We need a part that clamps the outer ring of a motor's front bearing against a shoulder in the flange. Take the bearing's rear face as datum, positive toward the windings.

The outer ring is 62 mm outside and about 54 mm inside; only this ring may be touched. The flange's hub face lies at −2.3 mm. Three M5 screws come through the flange from the front, at 44 mm radius and 120° apart, and their tips end at +3 mm. They have to find their thread in your part. A 38 mm shaft shoulder turns in the middle. Windings begin at +5.5 mm, and the frame's bore round the part is 122 mm.

Thrust is 98 N. The bearing must be held without play whatever the tolerances of its width and seat. 20,000 a year, inside a closed housing.

A flat ring of C45, 100 mm outside, 54 inside and 5 thick, is blanked in one stroke. The 54 mm opening clears the shaft shoulder and leaves the clamping to the outer ring.

A flat 5 mm plate behind the bearing would end 0.5 mm from the windings. I turn a recess 2 mm deep and 62.2 mm wide that slips over the bearing. The plate then ends at +3 mm, 2.5 mm clear, and the M5 screws still have 5 mm of thread, right to their tips.

With the recess on the bearing, the plate's face stands 0.3 mm off the flange hub. Tightening the screws dishes the plate and closes that gap, so the bearing is always loaded before the faces meet. That the plate does this without yielding is to be confirmed by a tightening test. Zinc plating protects the blanked edges.

The model, in FreeCAD:

```python
"""Bearing retainer.

z = 0 is the face toward the flange, and z points to the windings; the bearing's rear face, the brief's datum, is at z = 2.
"""

import math
import FreeCAD as App
import Part
from FreeCAD import Vector

LEAD_IN = 0.5
RETAINER_OD, RETAINER_ID, RETAINER_T = 100, 54, 5
RETAINER_SEAT, RETAINER_RECESS = 62.2, 2  # fits over the front bearing
COVER_SCREW_R, COVER_SCREW_ANGLE = 44, 30


def turned(point, angle):
    c, s = math.cos(math.radians(angle)), math.sin(math.radians(angle))
    return (point[0] * c - point[1] * s, point[0] * s + point[1] * c)


def around(point, count, start=0):
    return [turned(point, start + k * 360 / count) for k in range(count)]


def half_section(*points):
    """The half section (radius, z) of a round piece."""
    corners = [Vector(r, 0, z) for r, z in points]
    return Part.Face(Part.makePolygon(corners + corners[:1]))


COVER_SCREWS = around((COVER_SCREW_R, 0), 3, COVER_SCREW_ANGLE)

retainer = Part.makeCylinder(RETAINER_OD / 2, RETAINER_T)
retainer = retainer.cut(Part.makeCylinder(RETAINER_ID / 2, RETAINER_T))
for x, y in COVER_SCREWS:
    retainer = retainer.cut(Part.makeCylinder(5 / 2, RETAINER_T, Vector(x, y, 0)))  # M5

recess = half_section((0, 0), (RETAINER_SEAT / 2 + LEAD_IN, 0), (RETAINER_SEAT / 2, LEAD_IN), (RETAINER_SEAT / 2, RETAINER_RECESS), (0, RETAINER_RECESS))
retainer = retainer.cut(recess.revolve(Vector(0, 0, 0), Vector(0, 0, 1), 360))

result = retainer
Part.show(result)
```
